Two of these span the inside of a small robot's chassis, 20 a year. They tie the side walls together and carry the battery tray and the electronics tray.

The walls are 2.5 mm 5052 aluminium sheet with their inner faces 363 mm apart, and the chassis is coated as one when complete. Take the middle of the trays' seating plane as datum, x across, y forward. The electronics tray needs M5 threads at x ±135, y +10. The battery tray needs them at x -93.5 and 26.5, y -10. The second position uses only the pair at ±135, but stock one part. Screws come from above; nobody can reach underneath with a spanner.

Cables run 31 mm below the seating plane, so stay within 30 mm. The steady load is 40 N; reckon with 200 N at mid-span for jolts.

The walls are 5052 sheet, so the member is too: 2 mm, laser-cut, folded and TIG welded between them, then powder coated with the chassis.

A flat strip would sag, so it is a channel 50 mm wide and 22 mm deep, open downward. That leaves a flat top for the trays and 8 mm of the allowed depth unused. With 200 N at mid-span and the ends taken as free to tilt, the moment is 200 x 363 / 4 = 18 N m. The section modulus at the flange edges is about 500 mm³, which gives 36 MPa.

Four 6.4 mm holes take M5 clinch nuts, pressed in before welding, so no spanner is needed below. At 10 mm off the centre line, the nuts' 8.7 mm bodies stay over 6 mm clear of the bends. The length is 363 mm, wall to wall.

CAD program (CadQuery, mm):

```python
"""Cross member."""

import cadquery as cq

SIDES = (-1, 1)


def grid(xs, ys):
    return [(x, y) for x in xs for y in ys]


CLINCH = {3: (4.2, 6.3, 1.5), 4: (5.4, 7.9, 2), 5: (6.4, 8.7, 2)}  # shank, body, height
WALL = 2.5
SKIN = 2
HALF_W = 184
MEMBER_YS = (122, 475)
MEMBER_W = 50
MEMBER_H = 22
COVER = (-152, 85, 80, 302)
COVER_X = (COVER[0] + COVER[1]) / 2
BATTERY_TRAY_SCREWS = [(COVER_X + s * 60, MEMBER_YS[0] - 10) for s in SIDES]
TRAY_SCREWS = grid((-135, 135), [y + 10 for y in MEMBER_YS])

reach = HALF_W - WALL  # dressed to the folded tub; the welds' root gap is left off
nuts = [(x, y - MEMBER_YS[0]) for x, y in BATTERY_TRAY_SCREWS + TRAY_SCREWS[::2]]

inside = (
    cq.Workplane("XY", origin=(0, 0, -MEMBER_H))
    .box(2 * reach, MEMBER_W - 2 * SKIN, MEMBER_H - SKIN, centered=(True, True, False))
    .edges("|X and >Z")
    .fillet(SKIN)
)
member = (
    cq.Workplane("XY", origin=(0, 0, -MEMBER_H))
    .box(2 * reach, MEMBER_W, MEMBER_H, centered=(True, True, False))
    .edges("|X and >Z")
    .fillet(2 * SKIN)
    .cut(inside)
    .copyWorkplane(cq.Workplane("XY"))
    .pushPoints(nuts)
    .hole(CLINCH[5][0], SKIN)
)

result = member
```
